- Two housings of a compressed-air unit are clamped end to end by a front bar and this bar behind. Two M3 screws, driven from the front, draw the bars together.
- Datum: pipe axis at the joint; x along the pipe, y rearward, z up.
- Each housing has a rail beside the joint, y = 19.8 to 22, z = ±11. Its flank lies 1.9 mm from the joint at y = 19.8 and 1.46 mm at y = 22. The recess round both rails spans x = ±3.4, z = ±12.5.
- The housings end at y = 24. Screw grooves, 6.6 mm high and x = ±4.2 wide, run at z = ±17.5.
- Nuts: 5.5 mm across flats, 2.4 thick. The wall at y = 40 leaves no room for a spanner.
- Covers stand from x = ±3.25.
- At 16 bar the joint parts with 760 N, half of it on this bar; proof is 1.5 times that. The joint must close despite moulding tolerances.
- 40,000 a year; 0 to 45 °C.

Tightening from the front has to pull the housings together along the pipe, so the bar works as a wedge. Its 24 mm long fork has a groove with flanks sloping 1 in 5, which squeezes the two rails together as the screws draw it in.

Glass-filled polyamide, injection moulded, gives this shape without machining. Each prong is 1.83 mm thick at the groove's floor and takes 380 N about 1.4 mm away: 380 × 1.4 / (24 × 1.83²/6) = 40 MPa, or 60 MPa at proof. The slope passes only a fifth on to the screws, 380 × 0.2 = 76 N each.

Tightening loads the prongs too, and the wedge multiplies it. At 0.5 N·m, common for M3, a screw pulls about 0.5 / (0.2 × 0.003) = 830 N. With friction of 0.2 on the flanks each prong then takes 830 / 0.42 = 2000 N, or 210 MPa, more than damp glass-filled polyamide bears. The screws must therefore be tightened to only 0.1 N·m above their running torque. That gives 167 N each, which puts 400 N or 42 MPa on a prong and still exceeds the 76 × 1.5 = 114 N that proof asks of a screw.

With nominal parts 0.6 mm stays free under the bar, at the fork's tips and over the rails. The wedge can therefore go deeper when parts come out small.

The nuts lie in cross slots 5.7 mm wide, which hold them by their flats. The slots are open at the sides, because a nut's 6.35 mm corners take up the bar's whole width. Round bosses enter the screw grooves and place the bar. Slots in the back core out the thick sections.

CAD program (build123d, mm):

```python
"""Rear bar."""

import math
from build123d import *

HALF_H = 31.5
DRAFT = 0.7
SIDE_Y = 24
TIE_Z = 17.5
RAIL_ROOT = 19.8
RAIL_TIP = 22
RAIL_T = 1.9
WEDGE = 0.2
FORK_L = 24
RAIL_ROUND = 0.4
TAKE_UP = 0.6
BAR_W = 6.4
BAR_Y = 27.5
BAR_T, NUT_Y, REAR_BAR_PROUD = BAR_Y - SIDE_Y - TAKE_UP, 28, 2.7
UP = (Align.CENTER, Align.CENTER, Align.MIN)
CUT = Mode.SUBTRACT


def rounded(outline):
    """A face from corners (u, v), or (u, v, corner radius)."""
    with BuildSketch() as section:
        Polygon(*[p[:2] for p in outline], align=None)
        for p in outline:
            if len(p) == 3:
                fillet(section.vertices().sort_by_distance(p[:2])[0], p[2])
    return section.sketch


def revolved(*outline):
    """A body of revolution about z from corners (r, z)."""
    with BuildPart() as body:
        with BuildSketch(Plane.XZ):
            add(rounded(outline))
        revolve()
    return body.part


def pin(d, z0, z1, x=0, y=0, draft=0):
    """An upright round pin from z0 to z1, thinner toward z1 by its draft."""
    r = d / 2
    return Pos(x, y) * revolved((0, z0), (r, z0), (r - abs(z1 - z0) * math.tan(math.radians(draft)), z1), (0, z1))


def prism(plane, outline, start, end, draft=0):
    """A polygon on the plane, extruded from start to end along the plane's normal."""
    with BuildPart() as body:
        with BuildSketch(plane.offset(start)):
            add(rounded(outline))
        extrude(amount=abs(end - start), dir=plane.z_dir * math.copysign(1, end - start), taper=draft)
    return body.part


def oblong(us, vs):
    return [(us[0], vs[0]), (us[1], vs[0]), (us[1], vs[1]), (us[0], vs[1])]


def mirrored(half):
    return half + [(-u, *rest) for u, *rest in half[::-1]]


def joiner_bar(proud=0):
    """Lies along x, which is upright in the unit; z points rearward from the brief's y = 27.5, and the back stands proud of z = 0 by so much.
    Its fork draws two wedge rails together."""
    tip, root = BAR_Y - RAIL_ROOT - TAKE_UP, BAR_Y - RAIL_TIP - TAKE_UP
    mouth, floor = (RAIL_T - WEDGE * (BAR_Y - z - RAIL_ROOT) for z in (tip, root))
    half = [(BAR_W, -tip - 1), (BAR_W, -tip), (mouth, -tip, RAIL_ROUND), (floor, -root, RAIL_ROUND)]
    with BuildPart() as bar:
        add(prism(Plane.XY, oblong((-HALF_H, HALF_H), (-BAR_W / 2, BAR_W / 2)), -BAR_T, proud, DRAFT))
        add(prism(Plane.XY, oblong((-FORK_L / 2, FORK_L / 2), (-BAR_W / 2, BAR_W / 2)), -BAR_T, -tip, DRAFT))
        add(prism(Plane.YZ, mirrored(half), -FORK_L / 2, FORK_L / 2), mode=CUT)
        for x in (TIE_Z, -TIE_Z):
            add(pin(BAR_W - 0.2, -BAR_T, -BAR_T - 2.8, x))
            add(pin(3.2, proud, -tip, x), mode=CUT)
    return bar.part


with BuildPart() as bar:
    add(joiner_bar(REAR_BAR_PROUD))
    with Locations((0, 0, NUT_Y - BAR_Y)), GridLocations(2 * TIE_Z, 0, 2, 1):
        Box(5.7, BAR_W, 4, align=UP, mode=CUT)  # holds the nut by its flats
    for span in ((2 - HALF_H, -TIE_Z - 4.5), (-FORK_L / 2, FORK_L / 2), (TIE_Z + 4.5, HALF_H - 2)):  # cores it out
        add(prism(Plane.XY, oblong(span, (-1.2, 1.2)), REAR_BAR_PROUD, -1, 2), mode=CUT)

result = bar.part
```
